An intermediate gear in a pool cleaner, a single plastic piece from y = 55.2 to 72.9 with wheel and pinion in one, needs a shaft that turns with it in two bearings of 6 mm bore. These lie at y = 31.5 to 37.5 and y = 73 to 79, the second against a shoulder at y = 73, and the shaft must not slide out towards lower y. The teeth push with up to 54 N at y = 64.7 and 10 N at y = 57.7, chlorinated and salt water surrounds everything, a cover's wall stands at y = 81.4, and 40,000 shafts a year are wanted.

Bending is mild: 54 N between bearings 41.5 mm apart, with the smaller force added, gives about 0.5 N m. On a 6 mm round that is 510 / 21.2 = 24 MPa, so the bearings' bore can set the diameter along the whole length.

Stainless 316 is the choice for salt and chlorine. The shaft is turned from bar and ground on both sides of its knurl, where the bearings sit.

The knurl is 6.35 mm across and 7.5 mm long, from y = 57.2, well inside the gear. It keeps the plastic from turning or sliding on the steel. It needn't carry the drive torque, which goes from wheel to pinion within the gear.

A groove 5 mm across at y = 79 takes an E-clip against the outer bearing, which stops the shaft from sliding inwards. The end stands only 1.2 mm past the clip, at y = 80.9, clear of the cover. Overall length is 49.1 mm.

The model, in CadQuery:

```python
"""Gear shaft, drawn along z: z here is the product's y."""

import cadquery as cq

LEAD_IN = 0.4
CLIP_T, GROOVE_W = 0.7, 0.75
E_CLIP = (5, 11, 4.11)
BEARING_W = 6
SHAFT_D = 6
KNURL_D = 6.35
KNURL_L = 7.5
GEAR_Y = 55.2
LEFT_BEARING_Y = 73
INNER_BEARING_Y = 31.5

GEAR_CLIP_Y = LEFT_BEARING_Y + BEARING_W
GEAR_KNURL = (GEAR_Y + 2, GEAR_Y + 2 + KNURL_L)
GEAR_ENDS = (INNER_BEARING_Y + 0.3, GEAR_CLIP_Y + CLIP_T + 1.2)


def clip_groove(at, clip=E_CLIP):
    """From, to and diameter."""
    return at - (GROOVE_W - CLIP_T) / 2, at + (GROOVE_W + CLIP_T) / 2, clip[0]


z0, z1, groove_d = clip_groove(GEAR_CLIP_Y)

shaft = (
    cq.Workplane("XY", origin=(0, 0, GEAR_ENDS[0]))
    .circle(SHAFT_D / 2)
    .extrude(GEAR_ENDS[1] - GEAR_ENDS[0])
    .faces("<Z or >Z")
    .edges()
    .chamfer(LEAD_IN)
)

groove = (
    cq.Workplane("XY", origin=(0, 0, z0))
    .circle(SHAFT_D / 2 + 1)
    .circle(groove_d / 2)
    .extrude(z1 - z0)
)

# knurled, to hold the gear
knurl = (
    cq.Workplane("XY", origin=(0, 0, GEAR_KNURL[0]))
    .circle(KNURL_D / 2)
    .extrude(KNURL_L)
)

result = shaft.cut(groove).union(knurl)
```
